The lid of a pipe bender's frame holds the tops of two pipe supports. Positions are from the ram's axis and a datum face behind the lid.

- Support pins: 16 mm, standing 12 mm above the supports' tops, on which the lid lies. They enter as it swings shut.
- Pin places on each side, forward/out in mm: 123/56, 125/90, 148/95, 158/119, 167/145, 177/172. One pair is used at a time.
- Load on each pin: 16.5 kN forwards; at the end of a bend another 16.5 kN outwards.
- Two S355 arms, 10 mm thick and centred 35 mm each side of the axis, hold the lid back. They meet its rear edge 102 mm forward.
- The user wants a guide to the bend angle, seen from above.
- Width at most 450 mm. Wet sites.
- 2,000 a year.

All loads lie in the lid's plane, so a flat plate is enough: 8 mm S355, laser-cut, with the arms welded on before painting.

The worst case is the outermost pair. The weakest section runs through the innermost hole: 16,500 × 116 × 54 / 470,000 = about 220 MPa. The holes' edges may still yield locally at that load, which only a jammed bend reaches.

The holes are 16.6 mm, so the pins find them as the lid swings down. The front edge lies 198 mm forward and leaves 12.7 mm of steel ahead of the outermost holes. The wings end 189 mm out, 378 mm in all, and the rear corners are cut off at a slant where no hole needs them.

The angle guide is a fan of lines that the pipe's legs are sighted against, engraved 0.3 mm deep by the same laser. The lines run from a point on the axis 190 mm forward, back and out to 50 mm on each side. Each leg leans by half the bend, so they stand at 15, 30 and 45° to the front edge and are marked 30, 60 and 90, in figures 6 mm high that read from the front. The pipe has reached a marked angle when its legs lie parallel to that pair of lines. A triangle with evenly spaced ticks would give the user no angle: with sides at 43° to the front edge it matches only a bend of 87°.

The part in FreeCAD (millimetres):

```python
"""Upper plate. Forward of the datum face is -x, y counts from the ram's axis and z from the plate's underside."""

import FreeCAD as App
import Part
from FreeCAD import Vector

PLATE_T = 8
WING = [(-102, 112), (-172, 189), (-198, 189)]  # shoulder, tip, front corner
CORNER_R = 4
STATIONS = [(-123, 56), (-125, 90), (-148, 95), (-158, 119), (-167, 145), (-177, 172)]  # one for each pipe size
STATION_D = 16.6
SIGHT_X, SIGHT_Y, LINE_W, LINE_DEPTH = -190, 50, 0.5, 0.3  # the lines' common point on the axis, and how far out they end
SIGHTS = {"30": 13.4, "60": 28.9, "90": 50}  # bend angle, and how far back its line runs: SIGHT_Y x tan(half the bend)
DIGIT_W, DIGIT_PITCH, FIGURE_OUT = 3, 5, 7  # digits are twice as high as wide; a figure's middle lies so far out from its line's end
STROKES = {  # of each digit, (right, up) in digit widths, read from the front edge
    "0": [(0, 0), (0, 2), (1, 2), (1, 0), (0, 0)],
    "3": [(0, 2), (1, 2), (0.4, 1.2), (1, 1.2), (1, 0), (0, 0)],
    "6": [(1, 2), (0, 2), (0, 0), (1, 0), (1, 1), (0, 1)],
    "9": [(0, 0), (1, 0), (1, 2), (0, 2), (0, 1), (1, 1)],
}


def mirrored(points):
    return [*points, *[(x, -y) for x, y in reversed(points)]]


def scale_lines():
    """The bend-angle scale: for each bend a line to sight each leg against, with its figure beyond the end."""
    lines = []
    for figure, back in SIGHTS.items():
        for side in (-1, 1):
            end = Vector(SIGHT_X + back, side * SIGHT_Y, 0)
            lines.append((Vector(SIGHT_X, 0, 0), end))
            left = side * FIGURE_OUT + (DIGIT_PITCH + DIGIT_W) / 2
            for k, digit in enumerate(figure):
                corner = end + Vector(-DIGIT_W, left - k * DIGIT_PITCH, 0)
                points = [corner + Vector(up, -right, 0) * DIGIT_W for right, up in STROKES[digit]]
                lines += zip(points, points[1:])
    return lines


def groove(a, b):
    """Round-ended cutter for the line from a to b."""
    along = (b - a).normalize() * (LINE_W / 2)
    across = Vector(-along.y, along.x, 0)
    outline = [
        Part.LineSegment(a - across, b - across),
        Part.Arc(b - across, b + along, b + across),
        Part.LineSegment(b + across, a + across),
        Part.Arc(a + across, a - along, a - across),
    ]
    face = Part.Face(Part.Wire([curve.toShape() for curve in outline]))
    return face.extrude(Vector(0, 0, LINE_DEPTH)).translated(Vector(0, 0, PLATE_T - LINE_DEPTH))


corners = [Vector(x, y, 0) for x, y in mirrored(WING)]
plate = Part.Face(Part.makePolygon([*corners, corners[0]])).extrude(Vector(0, 0, PLATE_T))
upright = [e for e in plate.Edges if abs(e.Vertexes[0].Z - e.Vertexes[1].Z) > PLATE_T / 2]
plate = plate.makeFillet(CORNER_R, upright)

plate = plate.cut([Part.makeCylinder(STATION_D / 2, PLATE_T, Vector(x, y, 0)) for x, y in mirrored(STATIONS)])
plate = plate.cut([groove(a, b) for a, b in scale_lines()])

result = plate.removeSplitter()
Part.show(result)
```
